- Covers the rear right corner of a mobile robot's frame, from the battery door round to the middle of the rear.
- Datum: the robot's centre on the floor; x to the rear, y to the right, z up.
- Frame faces to lie on: y = 306 with M5 threads at x = 235, 310 and 385; x = 495 with threads at y = 60 and 170. All are at z = 287. The frame is welded, so allow 0.5 mm of error at each thread.
- Between them the frame's corner is cut at 45°, from (419, 306) to (495, 230).
- The door's edge leans from x = 154 at z = 141 to x = 200 at z = 272. The battery bay's wall, at y = 304, runs on to x = 245 and down to z = 141, and should be hidden.
- The tyre sweeps a radius of 101 mm about (367.5, 230) and rises to z = 218. The wheel's carrier turns with it, sweeps a radius of 102 mm and has its top at z = 237.
- The outer shell hides everything above z = 275. Its brackets stick out at z = 299.
- A mirrored cover meets this one at y = 0.
- Knocks from feet only. 150 a year.

One sheet wraps the corner, so no seam falls where feet hit it. It is 1.5 mm 5052 aluminium, laser-cut flat and given two 45° bends of 1.5 mm inner radius, which follow the cut corner of the frame.

All five screws sit at z = 287, behind the shell. Their holes are 6.5 mm, which gives M5 screws 0.75 mm each way for the welded frame's error. The top edge stops at z = 297, 2 mm under the brackets.

Over the wheel the lower edge is at z = 240. That is only 3 mm above the carrier, which swings out beneath it, and 22 mm above the tyre at its highest. Beside the door a leg runs down to z = 141 and hides the end of the bay. Its front edge follows the door's lean with a 5 mm gap, and it is 90 mm wide at the foot. The leg has no screw down there, but the bay's wall stands 2 mm behind it and backs it when kicked.

The rear edge ends at y = 0.5, so the pair leaves a 1 mm seam.

The part in CadQuery (millimetres):

```python
"""Rear cover right."""

import math
import cadquery as cq

COVER_T, COVER_R, COVER_SEAM = 1.5, 1.5, 0.5
SIDE_Y, END_X, CUT_CORNER = 306, 495, 76  # the frame's outer faces, and the 45 degree corner between them
BAY_Z, ARCH_Z, COVER_TOP = 141, 240, 297
DOOR_FOOT = 154
DOOR_SPREAD = 19.5
DOOR_GAP = 5
COVER_FOOT, ARCH_X = 249, 297
COVER_SCREW_Z, COVER_SCREW_X, END_SCREW_Y = 287, (235, 310, 385), (60, 170)  # behind the shell
FRAME_CLEAR = 6.5  # for M5, in what is screwed to the welded frame


def tan(degrees):
    return math.tan(math.radians(degrees))


def door_edge(z):
    return DOOR_FOOT + (z - BAY_Z) * tan(DOOR_SPREAD)


# The bent sheet lies outside the frame; its corners are rounded inside and out
shift = COVER_T * tan(22.5)
inner = [(END_X - CUT_CORNER, SIDE_Y), (END_X, SIDE_Y - CUT_CORNER)]
outer = [(END_X - CUT_CORNER + shift, SIDE_Y + COVER_T), (END_X + COVER_T, SIDE_Y - CUT_CORNER + shift)]

cover = (
    cq.Workplane("XY", origin=(0, 0, BAY_Z))
    .polyline([
        (DOOR_FOOT, SIDE_Y), *inner, (END_X, COVER_SEAM),
        (END_X + COVER_T, COVER_SEAM), *outer[::-1], (DOOR_FOOT, SIDE_Y + COVER_T),
    ])
    .close()
    .extrude(COVER_TOP - BAY_Z)
)
for corners, radius in ((inner, COVER_R), (outer, COVER_R + COVER_T)):
    for x, y in corners:
        corner = cq.selectors.NearestToPointSelector((x, y, (BAY_Z + COVER_TOP) / 2))
        cover = cover.edges("|Z").edges(corner).fillet(radius)

side = cq.Workplane("XZ", origin=(0, SIDE_Y, 0))
door = (
    side.polyline([
        (0, BAY_Z), (door_edge(BAY_Z) + DOOR_GAP, BAY_Z),
        (door_edge(COVER_TOP) + DOOR_GAP, COVER_TOP), (0, COVER_TOP),
    ])
    .close()
    .extrude(20, both=True)
)
arch = (
    side.polyline([(COVER_FOOT, BAY_Z), (END_X, BAY_Z), (END_X, ARCH_Z), (ARCH_X, ARCH_Z)])
    .close()
    .extrude(20, both=True)
    .edges("|Y").edges(">Z").edges("<X")
    .fillet(8)
)
side_screws = (
    side.pushPoints([(x, COVER_SCREW_Z) for x in COVER_SCREW_X])
    .circle(FRAME_CLEAR / 2)
    .extrude(20, both=True)
)
below_end = cq.Workplane("XY", origin=(END_X, SIDE_Y / 2, 0)).box(
    2 * CUT_CORNER, SIDE_Y + 10, ARCH_Z, centered=(True, True, False)
)
end_screws = (
    cq.Workplane("YZ", origin=(END_X, 0, 0))
    .pushPoints([(y, COVER_SCREW_Z) for y in END_SCREW_Y])
    .circle(FRAME_CLEAR / 2)
    .extrude(COVER_T)
)

result = cover.cut(door).cut(arch).cut(side_screws).cut(below_end).cut(end_screws)
```
